In a two-pole, 50 Hz motor of 2.2 kW, this part carries the magnetic field and holds the windings round a rotor 75.2 mm in diameter and 88 mm long, with an air gap of 0.4 mm. An aluminium frame with a 140 mm bore, heated to 200 °C for assembly, must still grip it at 100 °C against a starting torque of 18 N·m. The windings have 24 coil sides, each of 64 wires 0.95 mm thick in a 0.25 mm liner; they are drawn in from the bore and shut in by wedges 5.5 mm wide and 1 mm thick. Yearly need: 50,000.

Solid steel would heat up from eddy currents in a 50 Hz field, so the core is a stack of 176 stamped laminations, 0.5 mm thick and interlocked in the die.

The 24 slots widen outward, which leaves parallel teeth 4.4 mm wide. Each has about 110 mm² for 64 × 0.71 = 45 mm² of copper, a fill of 41%, so the coils can be drawn in. The mouth is 2.6 mm wide: it passes the 0.95 mm wire but holds back the 5.5 mm wedge.

Behind the slots stands 15.2 mm of steel. In a two-pole field it carries half a pole's flux, equal to 12 × 4.4 × 0.64 / 2 = 16.9 mm of fully loaded tooth, so teeth and back work at similar flux densities.

The outside is 140.25 mm, 0.25 mm over the frame's bore. At 100 °C aluminium outgrows steel by 140 × 11.7×10⁻⁶ × 80 = 0.13 mm, and about half the grip remains.

The model, in build123d:

```python
"""Stator core."""

import math
from build123d import *

BORE = 140
CORE_L = 88
STATOR_BORE = 76
AIR_GAP = 0.4
SHRINK_FIT = 0.25  # the frame goes on at 200 C; aluminium outgrows the core by 0.13 at 100 C, so half of the grip stays
SLOTS, TOOTH, MOUTH, NECK_R, SLOT_END_R = 24, 4.4, 2.6, 39.8, 50.5
ROTOR_R = STATOR_BORE / 2 - AIR_GAP


def outline(corners):
    with BuildSketch() as sketch:
        Polygon(*[c[:2] for c in corners], align=None)
        for u, v, radius in [c for c in corners if len(c) == 3]:
            fillet(sketch.vertices().sort_by_distance((u, v, 0))[0], radius)
    return sketch.sketch


def symmetric(half):
    """The whole outline from its upper half."""
    return [(u, -v, *radius) for u, v, *radius in half] + half[::-1]


def polar(radius, angle):
    return radius * math.cos(math.radians(angle)), radius * math.sin(math.radians(angle))


SLOT_HALF = 180 / SLOTS
SLOT_END = polar(SLOT_END_R, SLOT_HALF)[1] - TOOTH / 2  # radius of a slot's round bottom


def slot_half_width(radius, inset=0):
    return radius * math.tan(math.radians(SLOT_HALF)) - (TOOTH / 2 + inset) / math.cos(math.radians(SLOT_HALF))


def slot(start, inset=0):
    """A pear-shaped slot between parallel teeth, from the radius start outward."""
    back, side = polar(SLOT_END - inset, 90 + SLOT_HALF)
    with BuildSketch() as sketch:
        with BuildLine():
            flanks = Polyline(symmetric([(SLOT_END_R + back, side), (start, slot_half_width(start, inset))]))
            ThreePointArc(flanks @ 1, (SLOT_END_R + SLOT_END - inset, 0), flanks @ 0)
        make_face()
    return sketch.sketch


with BuildPart() as core:
    with BuildSketch():
        Circle((BORE + SHRINK_FIT) / 2)
        Circle(STATOR_BORE / 2, mode=Mode.SUBTRACT)
        with PolarLocations(0, SLOTS, SLOT_HALF):
            add(slot(NECK_R), mode=Mode.SUBTRACT)
            add(outline(symmetric([(ROTOR_R, MOUTH / 2), (NECK_R - 0.8, MOUTH / 2), (NECK_R, slot_half_width(NECK_R))])), mode=Mode.SUBTRACT)
    extrude(amount=CORE_L)

result = core.part
```
